Background: a servo motor turns a robot's waist by a small gear on its shaft, which drives a large one beside it. The small gear is wanted. Distances are from the motor's mounting face.

Requirements:
- Shaft: 22 mm, with a shoulder at 4 mm and its end at 55 mm. It has a 6 mm parallel key and an M8 thread in the end, for a screw and a 28 mm washer.
- Large gear: 83 teeth, module 2, 20°, lying from 34 to 54 mm, on a centre distance of 108 mm.
- Torque peaks at 12.5 N m, at about 3,000 rpm, with constant reversals.
- No play may develop on the shaft.
- The gear goes in with the motor through a 110 mm hole.
- Grease-lubricated, 100 a year.

With 83 teeth opposite and 108 mm between centres, this gear has 25 teeth and a 50 mm pitch circle. The teeth run from 33.5 to 55.5 mm, so they overlap the large gear at both ends and a small axial error costs no contact.

A 36 mm hub fills the space back to the shaft's shoulder. The gear ends 0.5 mm beyond the shaft, so the end screw's washer clamps the gear against the shoulder and not the shaft's own end. That removes axial play. The key can't be left to carry the torque: it and the bore slide on with a little clearance, and constant reversals would hammer that wider. So the gear is bonded to the degreased shaft with a medium-strength retaining compound. Over some 3,150 mm² of bore, 12.5 N m asks under 0.4 N/mm² of the bond, which holds several; the key is only a safeguard. Above the keyway 8.7 mm of steel is left under the tooth roots, and 4.2 mm in the hub.

Reversals at 3,000 rpm call for hard flanks: 16MnCr5, turned, hobbed, broached for the key and case-hardened. The bore and shoulder are ground last. At 54 mm over the tips it passes the motor's hole easily.

The model, in build123d:

```python
"""J1 pinion."""

import math
from collections import namedtuple
from build123d import *

UP = (Align.CENTER, Align.CENTER, Align.MIN)


def polar(r, angle):
    return r * math.cos(math.radians(angle)), r * math.sin(math.radians(angle))


def up(place, z):
    return place * Pos(0, 0, z)


def outline(points):
    """A face from corners (u, v) or (u, v, radius)."""
    with BuildSketch() as sketch:
        with BuildLine():
            Polyline(*[p[:2] for p in points], close=True)
        make_face()
        for u, v, radius in [p for p in points if len(p) > 2]:
            fillet(sketch.vertices().sort_by_distance((u, v, 0))[0], radius)
    face = sketch.face()
    return face if face.normal_at().Z > 0 else -face


def spun(points):
    """The solid of a half section (r, z) or (r, z, radius) about z."""
    return Solid.revolve(Plane.XZ * outline(points), 360, Axis.Z)


def turn(points, place=Pos(), mode=Mode.ADD):
    add(place * spun(points), mode=mode)


def rod(d, z0, z1, place=Pos(), mode=Mode.ADD):
    with Locations(up(place, min(z0, z1))):
        Cylinder(d / 2, abs(z1 - z0), align=UP, mode=mode)


def block(x0, x1, y0, y1, z0, z1, mode=Mode.ADD):
    with Locations(((x0 + x1) / 2, (y0 + y1) / 2, (z0 + z1) / 2)):
        Box(abs(x1 - x0), abs(y1 - y0), abs(z1 - z0), mode=mode)


def raised(face, z0, z1, mode=Mode.ADD, taper=0):
    """Extrudes an outline (x, y) from z0 to z1."""
    extrude(Pos(0, 0, z0) * face, z1 - z0, taper=taper, mode=mode)


Servo = namedtuple("Servo", "watts torque side pilot circle m flange shaft reach key stator brake encoder grams")
SERVO_1500 = Servo(1500, 4.77, 130, 110, 145, 8, 12, 22, 55, 6, 125, 35, 35, 7200)
SERVO_SPIGOT = 3
Reducer = namedtuple("Reducer", "ratio output core body flange case collar circle count m out_circle out_count out_m bore hollow pin sunk", defaults=(0,))
CYCLOID_J1 = Reducer(36.75, 190, 190, 210, 250, (5, 68), (26, 48), 232, 16, 8, 156, 12, 10, 76, 57, 6)
WHEEL_BEARINGS = {"J1": (75, 95, 10), "J3": (50, 65, 7), "J4": (40, 52, 7)}  # 6815, 6810 and 6808: each centre wheel's second bearing, in the housing
Stage = namedtuple("Stage", "module pinion wheel width")
STAGE_J1 = Stage(2, 25, 83, 20)
Sleeve = namedtuple("Sleeve", "outside inside flange circle end")
Hollow = namedtuple("Hollow", "unit servo stage wheel_z spigot flange circle count m hub sleeve bearing neck spacer", defaults=(0,))
HOLLOW_J1 = Hollow(CYCLOID_J1, SERVO_1500, STAGE_J1, 91, 66, 124, 112, 6, 6, 36, Sleeve(55, 50, 100, 88, 135), WHEEL_BEARINGS["J1"], 3)  # the wheel's screws pass outside its bearing
SHAFT_SHOULDER = SERVO_SPIGOT + 1
LEAD_IN = 0.5
BACKLASH = 0.06  # of the module
KEY_RISE = {3: 1.2, 5: 2, 6: 2.5, 8: 3}  # DIN 6885 keys, above the shaft


def gear_outline(module, teeth):
    """Involute teeth of 20 degrees, with a tooth on +x."""
    pitch = module * teeth / 2
    base, tip, root = pitch * math.cos(math.radians(20)), pitch + module, pitch - 1.25 * module
    involute = lambda r: math.tan(math.acos(base / r)) - math.acos(base / r)
    half = lambda r: math.degrees((math.pi / 2 - BACKLASH) * module / 2 / pitch + involute(pitch) - involute(max(r, base)))
    foot, step, edges = max(root, base), 360 / teeth, []
    for k in range(teeth):
        at = lambda r, side, k=k: polar(r, k * step + side * half(r))
        for side in (-1, 1):
            edges.append(Edge.make_three_point_arc(at(foot, side), at((2 * foot + tip) / 3, side), at(tip, side)))
            if foot > root:
                edges.append(Edge.make_line(at(root, side), at(foot, side)))
        edges += [Edge.make_line(at(tip, -1), at(tip, 1)), Edge.make_line(at(root, 1), at(root, -1, k + 1))]
    face = Face(Wire(edges))
    return face if face.normal_at().Z > 0 else -face


def keyway(shaft, key, z0, z1):
    block(0, shaft / 2 + KEY_RISE[key] + 0.3, -key / 2, key / 2, z0, z1, Mode.SUBTRACT)


def lead_in(d, z0, z1):
    """A bore from z0 to z1, chamfered at both mouths."""
    r = d / 2
    turn([(0, z0), (r + LEAD_IN, z0), (r, z0 + LEAD_IN), (r, z1 - LEAD_IN), (r + LEAD_IN, z1), (0, z1)], mode=Mode.SUBTRACT)


def pinion_span(drive):
    """Along the motor's shaft: the hub's end, where the teeth start, and where they end."""
    end = drive.servo.reach + 0.5
    return SHAFT_SHOULDER, end - drive.stage.width - 2, end


drive = HOLLOW_J1

start, teeth, end = pinion_span(drive)
with BuildPart() as gear:
    raised(gear_outline(drive.stage.module, drive.stage.pinion), teeth, end)
    rod(drive.hub, start, teeth)
    lead_in(drive.servo.shaft, start, end)
    keyway(drive.servo.shaft, drive.servo.key, start, end)

result = gear.part
```
